Three cables run side by side over flat aluminium faces and must be held along an arm and at both ends of a moving loop, so that the loop's flexing doesn't pull on their plugs. One cable is 9 mm thick and two are 5 mm. From the midpoint between two M4 threads 32 mm apart, the thick one lies 7 mm to one side, and the thin ones 1.5 and 8 mm to the other. Plugs are already fitted, so the cables can't be threaded through. The joint swings 45 degrees each way, in dry air. Six are needed a year.

With plugs on the cables, the clamp must come down over them, so it is a saddle with three open grooves. It presses the cables on the metal below.

Each groove is as wide as its cable and 0.3 mm lower than the cable is thick. That grips the jackets when the clamp sits flat, and the screws can't crush them further. The body is 42 × 12 × 12 mm, which leaves 3.3 mm over the thick cable and 1.5 mm between grooves. Two 4.5 mm holes take the screws.

Six pieces a year suit printing in PETG. The clamp is printed on its side, so that the layers run round the cables. The grooves then have the same outline in every layer and need no support.

The model, in CadQuery:

```python
"""Cable clamp."""

import cadquery as cq

MOTOR_D = 9
LINE_D = 5
LANES = ((-7, MOTOR_D), (1.5, LINE_D), (8, LINE_D))  # each cable's place across the clamp, and its thickness: a motor's phases, its encoder with brake, and one more line
CLAMP, CLAMP_SCREW_X, CLAMP_GRIP = (42, 12, 12), 16, 0.3
CLEAR = {3: 3.4, 4: 4.5, 5: 5.5, 6: 6.6, 8: 9}


def pair(x, y):
    return [(-x, y), (x, y)]


CLAMP_SCREW_AT = pair(CLAMP_SCREW_X, 0)


def make_cable_clamp():
    """A saddle that presses the loom's three cables on the face under it."""
    clamp = cq.Workplane("XY").box(*CLAMP, centered=(True, True, False)).edges("|Y").fillet(1)
    for x, d in LANES:
        lane = cq.Workplane("XZ").center(x, -CLAMP_GRIP).slot2D(2 * d, d, 90).extrude(CLAMP[1], both=True)
        clamp = clamp.cut(lane)
    return clamp.faces(">Z").workplane(origin=(0, 0, 0)).pushPoints(CLAMP_SCREW_AT).hole(CLEAR[4])


result = make_cable_clamp()
```
